Where a robot's turret turns ±170° on its base, ten leads of 4.4 mm lie in a ring-shaped lane, five each way round; they double back upward in two loops, 324° apart, and return under a ceiling that turns with the turret, and this part must fill both loops, carry the upper leads and travel half as far as the turret. From the turning axis and the lane's floor, the lane spans radii 79.5 to 102 mm and is 45 mm high; its fixed inner wall, 1.2 mm thick, ends 9.5 mm up and may carry the part, while a kerb at the same radii hangs from the ceiling to 40.8 mm. A lead's centre line may not bend tighter than 19 mm, a 1.8 mm earth wire runs at radius 88.3 mm on the leads' inner side, loads are a few newtons, and 200 are needed a year.

Each layer of leads needs 4.4 mm plus 0.6 mm of play, which leaves 45 − 2 × 5 = 35 mm for the ring. Its ends are round noses of 17.5 mm radius, so a lead's centre bends at 19.7 mm.

With such light loads it can be a thin shell: 1.5 mm bands above and below, joined by a 1.2 mm inner wall. Nylon powder printing makes this curved shape without tooling, and tumbling smooths it for the leads.

The inner wall rides on the lane's wall. A short skirt outside that wall centres the ring with 0.5 mm of play, and 1 mm stays free at the outer side. A groove 3 mm wide and 1 mm deep takes the earth wire.

A flat midway between the noses, where no loop comes, trims the ring to 199.5 mm one way, so it stands in a 200 mm powder bed.

The part in build123d (millimetres):

```python
"""J1 idler ring. It hangs on the edge of the lane's inner wall, which also centres it; both are greased. z = 0 lies 84.5 below the lane's floor."""

from typing import NamedTuple
from build123d import *

FRONT = (1, 0, 0)
FAR = (0, 1, 0)
NEAR = (0, -1, 0)
DOWN = (0, 0, -1)
LEAD = 0.5
DECK_TOP = 80
DRUM_MOUTH = 208
TURRET_UNDER = 131


class Reducer(NamedTuple):
    """A strain-wave unit with its crossed-roller bearing: the ring carries the flexspline."""

    name: str
    ring_d: float
    ring_t: float
    ring_circle: float
    spline_d: float
    length: float
    spline_circle: float
    screw: int
    count: int
    room: float
    seal: float
    grams: int


SIZE_32 = Reducer("size 32", 142, 24, 132, 110, 44, 100, 5, 12, 84, 89, 2940)
J1_RING = 134
LOOM_LEAD = 4.4


def frame(origin, out):
    return Plane(origin, x_dir=FAR if abs(Vector(out).X) > 0.5 else FRONT, z_dir=out)


def spun(points, plane=Plane.XY):
    """A body of revolution through (radius, height) points."""
    return plane * Solid.revolve(Face(Wire.make_polygon([(r, 0, z) for r, z in points])), 360, Axis.Z)


class Bore(NamedTuple):
    """A round seat. A fit has a lead-in at its mouth."""

    at: tuple
    out: tuple
    d: float
    depth: float
    fit: bool = False
    above: float = 0.3

    def cutters(self):
        r = self.d / 2
        mouth = [(r + LEAD + self.above, self.above), (r, -LEAD)] if self.fit else [(r, self.above)]
        return [spun([(0, self.above), *mouth, (r, -self.depth), (0, -self.depth)], frame(self.at, self.out))]


def machine(features):
    """Cuts the features, one after the other, from the part being built."""
    for feature in features.values():
        add(feature.cutters(), mode=Mode.SUBTRACT, clean=False)


def on_axis(z):
    return Vector(0, 0, z)


J1_SPLINE = J1_RING - SIZE_32.length
J1_FLANGE = 156
TROUGH_SEAT = DECK_TOP + 6
PRINT_PLAY = 0.3
PRINT_WALL = 1.5
PRINT_FOOT = 3
LANE_PLAY = 0.6
THIN_WALL = 1.2
EARTH_LANE = 1.5
EARTH_GROOVE = (3, 1)
TROUGH_INSIDE, TROUGH_OUTSIDE, TROUGH_UNDER = J1_FLANGE / 2 + PRINT_PLAY, DRUM_MOUTH / 2 - 0.5, TROUGH_SEAT - PRINT_FOOT
KERB, OUTER_KERB, LANE_FLOOR, LANE_ROOF = TROUGH_INSIDE + THIN_WALL, TROUGH_OUTSIDE - PRINT_WALL, TROUGH_UNDER + PRINT_WALL, TURRET_UNDER - PRINT_WALL
J1_LOOP_Z, J1_LOOP_BEND = (LANE_FLOOR + LANE_ROOF) / 2, (LANE_ROOF - LANE_FLOOR - LOOM_LEAD) / 2
IDLER_SPAN = 162
IDLER_HALF, IDLER_SEAT, IDLER_PLAY = J1_LOOP_BEND - LOOM_LEAD / 2 - LANE_PLAY, J1_SPLINE + 4, 0.5
IDLER_FLAT = 99.5


def lane(k):
    return KERB + (k + 0.5) * LOOM_LEAD


def hoop(r0, r1, z0, z1):
    return spun([(r0, z0), (r1, z0), (r1, z1), (r0, z1)])


def idler_track(r0, r1, half):
    """A thin band between two radii, which lies so far above and below the loops' middle and goes round a nose inside each loop."""
    with BuildPart() as track:
        for size, mode in ((half, Mode.ADD), (half - PRINT_WALL, Mode.SUBTRACT)):
            with BuildSketch(Plane.XZ.rotated((0, 0, -IDLER_SPAN))):
                with Locations((lane(2), J1_LOOP_Z)):
                    Rectangle(40, 2 * size)
            revolve(axis=Axis.Z, revolution_arc=2 * IDLER_SPAN, mode=mode)
            for side in (1, -1):
                section = Face.make_rect(40, size, Plane((lane(2), 0, J1_LOOP_Z - size / 2), x_dir=FRONT, z_dir=NEAR))
                add(Rot(Z=side * IDLER_SPAN) * Solid.revolve(section, 180, Axis(on_axis(J1_LOOP_Z), (side, 0, 0))), mode=mode)
        add(hoop(r0, r1, LANE_FLOOR, LANE_ROOF), mode=Mode.INTERSECT)
    return track.part


low, hub, (wide, deep), wire = J1_LOOP_Z - IDLER_HALF, KERB + IDLER_PLAY, EARTH_GROOVE, lane(EARTH_LANE)
with BuildPart() as idler:
    add(idler_track(KERB - THIN_WALL / 2, wire - wide / 2, IDLER_HALF))
    add(idler_track(wire - wide / 2 - PRINT_WALL, wire + wide / 2 + PRINT_WALL, IDLER_HALF - deep))
    add(idler_track(wire + wide / 2, OUTER_KERB - 2 * IDLER_PLAY, IDLER_HALF))
    add(hoop(TROUGH_INSIDE, KERB, IDLER_SEAT, J1_LOOP_Z + IDLER_HALF - PRINT_PLAY))
    with BuildSketch(Plane.XZ.rotated((0, 0, 1 - IDLER_SPAN))):
        Polygon((hub, low), (hub + PRINT_WALL, low), (hub + PRINT_WALL, IDLER_SEAT + PRINT_WALL), (KERB, IDLER_SEAT + PRINT_WALL), (KERB, IDLER_SEAT), (hub, IDLER_SEAT), align=None)
    revolve(axis=Axis.Z, revolution_arc=2 * IDLER_SPAN - 2)
    split(bisect_by=Plane.YZ.offset(IDLER_FLAT), keep=Keep.BOTTOM)
    machine({"seat": Bore(on_axis(low), DOWN, 2 * hub, IDLER_SEAT - low, True)})

result = idler.part
```
